Hot melt glue leaves a heated syringe through this piece and a fine steel needle. It screws into the underside of a heated core and must stay at the core's temperature, up to 150 °C.

Datum: the core's lower face; z up, on the axis, in mm.
- The core has an M14 × 1 thread, 13 deep.
- The syringe ends in a lock collar, 10 across, whose rim is at z 7.1.
- A steel tube end, 6 across, hangs from it down to z −1.7. It may float 1 up or down as syringes vary, and must seal with a 6 × 1.5 O-ring.
- The needle is 1.27 outside, 0.84 inside and 12 long. It stays in the piece for good, with its tip at z −28.
- Glue pressure: 4 bar.
- It is changed with a spanner, for cleaning.

200 a year.

The piece has to conduct heat, take a soldered needle and offer a spanner a grip. Brass does the first two well, and hexagon bar, 17 mm across flats, brings the third. It is turned from both ends.

From the top, a cup of 10.5 mm clears the lock collar and stops 1.1 mm below it. A 6.2 mm socket follows, down to z −3, so the tube end can float. The O-ring sits at z 3.5 in a groove 8.4 mm across. That leaves it 1.2 mm of its 1.5 mm, a squeeze of 20 %.

Below the socket a 3.2 mm bore leads to a 0.9 mm throat. The needle enters from the tip, 4 mm deep in a 1.35 mm hole, and stops on the throat's step. Solder fills the 0.04 mm round it.

The outside ends in a 10 mm cone.

CAD program (CadQuery, mm):

```python
"""Nozzle."""

import math

import cadquery as cq

LEAD_IN = 0.4
WELL_FLOOR = 13
NOZZLE_HEX, NOZZLE_HEX_H, NOZZLE_CONE, NOZZLE_STUD, NOZZLE_TIP_R = 17, 10, 10, WELL_FLOOR, 1.4
NOZZLE_M, NOZZLE_NECK, NOZZLE_RELIEF, NOZZLE_CUP, NOZZLE_CUP_L = 14, 12.6, 2, 10.5, 7  # M14x1; the cup takes the lock collar
NOZZLE_SOCKET, NOZZLE_SOCKET_L, NOZZLE_BORE, NOZZLE_BORE_L = 6.2, 16, 3.2, 27
TIP_GROOVE_D = 8.4
TIP_GROOVE_W = 2
TIP_SEAL_Z = 3.5
NEEDLE_L = 12
NEEDLE_OUT = 8
NEEDLE_HOLE, NEEDLE_THROAT = 1.35, 0.9  # the needle stops on the step between them


def turned(profile):
    """Points (radius, z) revolved about z."""
    return cq.Workplane("XZ").polyline(profile).close().revolve(360, (0, 0, 0), (0, 1, 0))


tip, stud, neck = -NOZZLE_HEX_H - NOZZLE_CONE, NOZZLE_M / 2, NOZZLE_NECK / 2
body = turned([(0, tip), (NOZZLE_TIP_R, tip), (NOZZLE_HEX / 2 - 0.5, -NOZZLE_HEX_H), (neck, -NOZZLE_HEX_H), (neck, NOZZLE_RELIEF),
               (stud, NOZZLE_RELIEF), (stud, NOZZLE_STUD - stud + neck), (neck, NOZZLE_STUD), (0, NOZZLE_STUD)])
hexagon = (
    cq.Workplane("XY", origin=(0, 0, -NOZZLE_HEX_H))
    .polygon(6, NOZZLE_HEX / math.cos(math.pi / 6))
    .extrude(NOZZLE_HEX_H)
)

needle_stop = tip + NEEDLE_L - NEEDLE_OUT
bore_floor = NOZZLE_STUD - NOZZLE_BORE_L
socket_floor = NOZZLE_STUD - NOZZLE_SOCKET_L  # the steel tube end floats in it by 1 each way
cup_floor = NOZZLE_STUD - NOZZLE_CUP_L
passage = turned([
    (0, tip),
    (NEEDLE_HOLE / 2, tip),
    (NEEDLE_HOLE / 2, needle_stop),
    (NEEDLE_THROAT / 2, needle_stop),
    (NEEDLE_THROAT / 2, bore_floor),
    (NOZZLE_BORE / 2, bore_floor),
    (NOZZLE_BORE / 2, socket_floor),
    (NOZZLE_SOCKET / 2, socket_floor),
    (NOZZLE_SOCKET / 2, TIP_SEAL_Z - TIP_GROOVE_W / 2),
    (TIP_GROOVE_D / 2, TIP_SEAL_Z - TIP_GROOVE_W / 2),
    (TIP_GROOVE_D / 2, TIP_SEAL_Z + TIP_GROOVE_W / 2),
    (NOZZLE_SOCKET / 2, TIP_SEAL_Z + TIP_GROOVE_W / 2),
    (NOZZLE_SOCKET / 2, cup_floor - LEAD_IN),
    (NOZZLE_SOCKET / 2 + LEAD_IN, cup_floor),
    (NOZZLE_CUP / 2, cup_floor),
    (NOZZLE_CUP / 2, NOZZLE_STUD),
    (0, NOZZLE_STUD),
])

result = body.union(hexagon).cut(passage)
```
